The right frame plate of a tracked pool robot ties chassis to upper shell and carries two wheels and a brush's outer end, in sun and chlorinated water; 20,000 a year. From midway between the axles on its inboard face (rearward, up; mm), wheel bearings of 24.3 bore run at (±104, 0), 11 to 46 outboard; a 21.2 motor nose at (-48, 0) comes through a 27.6 chassis slot, open at the top, which the plate must fill; the brush's 10 mm bush is at (-141, -33.6); 9 mm chassis spigots enter at (-64, -37), (0, -55), (104, -51) and (146, 19), shell spigots drop in at (±104, 59), and a track guide seats 15.5 outboard at (0, ±20). Each axle takes 300 N, 21 outside its shoulder, and the front shell spigot a 120 N lift; wheels begin 12.5 outboard, hollow between radii of 18.3 and 68.8 as far as 32.5 outboard, and above 37 the chassis rim and shell reach up to 7.5 outboard.

Axles, gear centre and joints must hold their places to each other, so one moulding carries them all. ASA stands the sun.

The plate is a dish 11.5 mm deep with a 2.5 mm wall and 1.6 mm ribs through the axles. It steps out by 8 mm at the top to clear the shell.

The axles are hollow stubs, 24 mm outside and about 18.6 inside. At the shoulder, 300 N × 21 mm on a section modulus of 867 mm³ gives 7.3 MPa. A core of even wall also avoids sinks.

The motor's nose fits a 21.5 mm bore, which sets the gear centres. Only the chassis socket nearest to it fits closely, at 9.55 mm; the others are 10.1 mm, so moulding errors don't strain the plate. The shell's sockets are slots open at the top, so the shell can drop in. Screws through the plate into its spigots then hold the lift.

A hollow boss on the back fills the chassis slot.

Round the brush's bush a 3 mm cheek stands out past the dish. Above it the outside of the dish's wall leans inward by 1° over 8.5 mm, which leaves 2.15 mm of wall at its edge. If it widened outboard by 1° there, as it does elsewhere, the mould's outboard half would catch under it by 0.15 mm.

The model, in CadQuery:

```python
"""Right side plate. The origin is midway between the axles on the inboard face; x runs forward, y up and z outboard. It is drawn as the left plate, with x rearward, and mirrored."""

import math
import cadquery as cq

WALL, HEAVY_WALL, RIB = 2.5, 3, 1.6
DRAFT, FINE_DRAFT = 1, 0.6
BOSS, PILOT, CLEAR = 8.4, 3.3, 4.6  # for ISO 7049 tapping screws ST4.2
WHEELBASE, AXLE_Z = 208, 91
AXLE_Y = WHEELBASE / 2
WHEEL_X = 166
HUB_L = 34
BUSH_FLANGE = 1.5
STUB_D = 24
RUN = 0.3
STUB_END = WHEEL_X + HUB_L + RUN
GUIDE_SCREW = 20
MODULE = 2
RING_TEETH, PINION_TEETH, BRUSH_TEETH = 70, 14, 20
PINION_Y = -AXLE_Y + MODULE * (RING_TEETH - PINION_TEETH) / 2
BRUSH_R, FIN_PRESS = 58, 0.6  # the fins bend by this much as they sweep the floor
BRUSH_OFFSET, BRUSH_Z = MODULE * (RING_TEETH - BRUSH_TEETH) / 2, BRUSH_R - FIN_PRESS
BRUSH_DROP = math.degrees(math.asin((AXLE_Z - BRUSH_Z) / BRUSH_OFFSET))  # below level, seen from the front axle
BRUSH_Y = -AXLE_Y - BRUSH_OFFSET * math.cos(math.radians(BRUSH_DROP))
PLATE_X, PLATE_H, PLATE_R, PLATE_STEP, PLATE_STEP_Z, CHEEK_R = 153.5, 11.5, 79.5, 8, 121, 44
SPIGOT_D, SPIGOT_END, TIE = 9, 166.5, 55  # spigots of the tub, in sockets of the side plates
TIE_X = SPIGOT_END + WALL
SHELL_TIE_Z, SHELL_SPIGOT_END = 150, 165.5  # the shell's spigots lift out of slots, inside the wheels; their screws are reached through the spokes
SHELL_TIES = [(-AXLE_Y, SHELL_TIE_Z), (AXLE_Y, SHELL_TIE_Z)]  # y, z
TUB_TIES = [(-64, 54), (0, AXLE_Z - TIE), (AXLE_Y, 40), (146, 110)]
SKIRT_Z = 131
RIM_Z = SKIRT_Z
NOSE_D = 21.2


def tan(degrees):
    return math.tan(math.radians(degrees))


def raised(outline, z0, z1, draft=DRAFT):
    """The outline lies at z0, and narrows by the draft on its way up or down to z1."""
    solid = outline.extrude(abs(z1 - z0), taper=draft)
    if z1 < z0:
        solid = solid.mirror("XY")
    return solid.translate((0, 0, z0))


def slab(x0, x1, y0, y1, z0, z1, draft=DRAFT):
    """A drafted block, of the given size at z0."""
    outline = cq.Workplane("XY").moveTo((x0 + x1) / 2, (y0 + y1) / 2).rect(x1 - x0, y1 - y0)
    return raised(outline, z0, z1, draft)


def peg(at, d, z0, z1, draft=FINE_DRAFT):
    """A boss or core pin along z, d across at z0."""
    length = abs(z1 - z0)
    foot, axis = cq.Vector(*at, z0), cq.Vector(0, 0, 1 if z1 > z0 else -1)
    if draft:
        solid = cq.Solid.makeCone(d / 2, d / 2 - length * tan(draft), length, foot, axis)
    else:
        solid = cq.Solid.makeCylinder(d / 2, length, foot, axis)
    return cq.Workplane(obj=solid)


def on_plate(y, z):
    return y, z - AXLE_Z


def plate_dish(inset):
    """The side plate's dish, which steps out over the shell's skirt."""
    width = 2 * (PLATE_R - inset)
    outline = cq.Workplane("XY").slot2D(WHEELBASE + width, width)
    step = PLATE_STEP_Z - AXLE_Z - inset
    return raised(outline, PLATE_H, inset).cut(slab(-250, 250, step - 0.3, 150, -1, PLATE_STEP + inset, 3))


def stub_d(x):
    """Diameter of a stub axle where it passes x."""
    return STUB_D - 2 * (x - WHEEL_X + BUSH_FLANGE) * tan(FINE_DRAFT)


def tie_slot(at):
    """Open at the top, for a spigot of the shell."""
    y, z = on_plate(*at)
    width = SPIGOT_D + 1.1
    outline = cq.Workplane("XY").moveTo(y, z + 20).slot2D(40 + width, width, 90)
    return raised(outline, 0, SHELL_SPIGOT_END - PLATE_X, FINE_DRAFT)


STOPPER_Z, NOSE_BOSS = -3.5, NOSE_D + 6


def slot_stopper(inset):
    """A boss on the plate's back that fills the tub's slot round the motor's nose, and is hollow above the nose"""
    low, high = 9 if inset else 0, RIM_Z - AXLE_Z - 0.2 - inset
    left, right = ([(PINION_Y + s * (NOSE_BOSS / 2 + z * tan(3) - inset), z) for z in (low, high)] for s in (-1, 1))
    outline = cq.Workplane("XY").moveTo(*right[0]).lineTo(*right[1]).lineTo(*left[1]).lineTo(*left[0])
    if inset:
        r = NOSE_BOSS / 2 - 0.1 * inset
        half = math.sqrt(r**2 - low**2)
        outline = outline.lineTo(PINION_Y - half, low).threePointArc((PINION_Y, r), (PINION_Y + half, low))
    else:
        outline = outline.threePointArc((PINION_Y, -NOSE_BOSS / 2), right[0])
    return raised(outline.close(), PLATE_H, STOPPER_Z + inset, FINE_DRAFT)


def make_left_plate():
    brush, nose_at = on_plate(BRUSH_Y, BRUSH_Z), on_plate(PINION_Y, AXLE_Z)
    ties, guide_screws = [on_plate(*at) for at in SHELL_TIES + TUB_TIES], [(0, GUIDE_SCREW), (0, -GUIDE_SCREW)]
    axles, shoulder, end = [(-AXLE_Y, 0), (AXLE_Y, 0)], WHEEL_X - BUSH_FLANGE - RUN - PLATE_X, STUB_END - PLATE_X
    step, tie_end = PLATE_STEP_Z - AXLE_Z, TIE_X - PLATE_X

    # above the cheek the dish's wall leans inward, to free the mould's outboard half
    above_cheek = peg(brush, 2 * CHEEK_R + 2, PLATE_H + 1, HEAVY_WALL, 5).cut(
        peg(axles[0], 2 * PLATE_R - 0.4, HEAVY_WALL, PLATE_H + 1, DRAFT)
    )
    plate = (
        plate_dish(0)
        .union(slot_stopper(0))
        .union(peg(brush, 2 * CHEEK_R, 0, HEAVY_WALL, 0))
        .cut(above_cheek)
        .cut(plate_dish(WALL))
        .cut(slot_stopper(WALL))
    )

    plate = plate.union(slab(-AXLE_Y - PLATE_R + 2, AXLE_Y + PLATE_R - 2, -RIB / 2, RIB / 2, WALL, 10, FINE_DRAFT))
    for y in (-AXLE_Y, 0, AXLE_Y):
        plate = plate.union(slab(y - RIB / 2, y + RIB / 2, 1.5 - PLATE_R, step - 1, WALL, 10, FINE_DRAFT))

    for at in ties:
        plate = plate.union(peg(at, SPIGOT_D + 5.2, PLATE_STEP + 1 if at[1] > step else 1, tie_end))
    for at in guide_screws:
        plate = plate.union(peg(at, BOSS + 0.3, 1, tie_end))
    for at in TUB_TIES:
        play = 0.55 if at == TUB_TIES[0] else 1.1  # the one nearest the pinion locates
        plate = plate.cut(peg(on_plate(*at), SPIGOT_D + play, 0, SPIGOT_END - PLATE_X))
    for at in SHELL_TIES:
        plate = plate.cut(tie_slot(at))
    for at in ties:
        plate = plate.cut(peg(at, CLEAR + 0.4, 0, tie_end, 0))
    for at in guide_screws:
        plate = plate.cut(peg(at, PILOT, tie_end, WALL))

    plate = (
        plate.union(peg(nose_at, NOSE_BOSS, 1, 10))
        .union(peg(brush, FLANGED_OD + 5.4, 1, FLANGED_L - FLANGED_T))
        .cut(peg(nose_at, NOSE_D + 0.3, STOPPER_Z, PLATE_H, 0))
        .cut(peg(nose_at, NOSE_D + 2, STOPPER_Z, STOPPER_Z + 1, 45))
        .cut(peg(brush, FLANGED_OD - 0.08, 0, FLANGED_L, 0))
        .cut(peg(brush, FLANGED_OD + 1, 0, 0.6, 45))
    )

    for at in axles:  # hollow stub axles
        plate = (
            plate.union(peg(at, STUB_D + 5, 1, shoulder))
            .union(peg(at, stub_d(PLATE_X + shoulder), shoulder, end))
            .cut(peg(at, STUB_D - 1, 0, shoulder - WALL))
            .cut(peg(at, STUB_D - 5.2, 0, end - WALL))
            .union(peg(at, BOSS, end - 1, end - 12))
            .cut(peg(at, PILOT, end, end - 12))
        )
    return plate


FLANGED_OD = 10  # housing bore
FLANGED_L = 10  # length in all, flange included
FLANGED_T = 1  # flange thickness

result = make_left_plate().mirror("YZ")
```
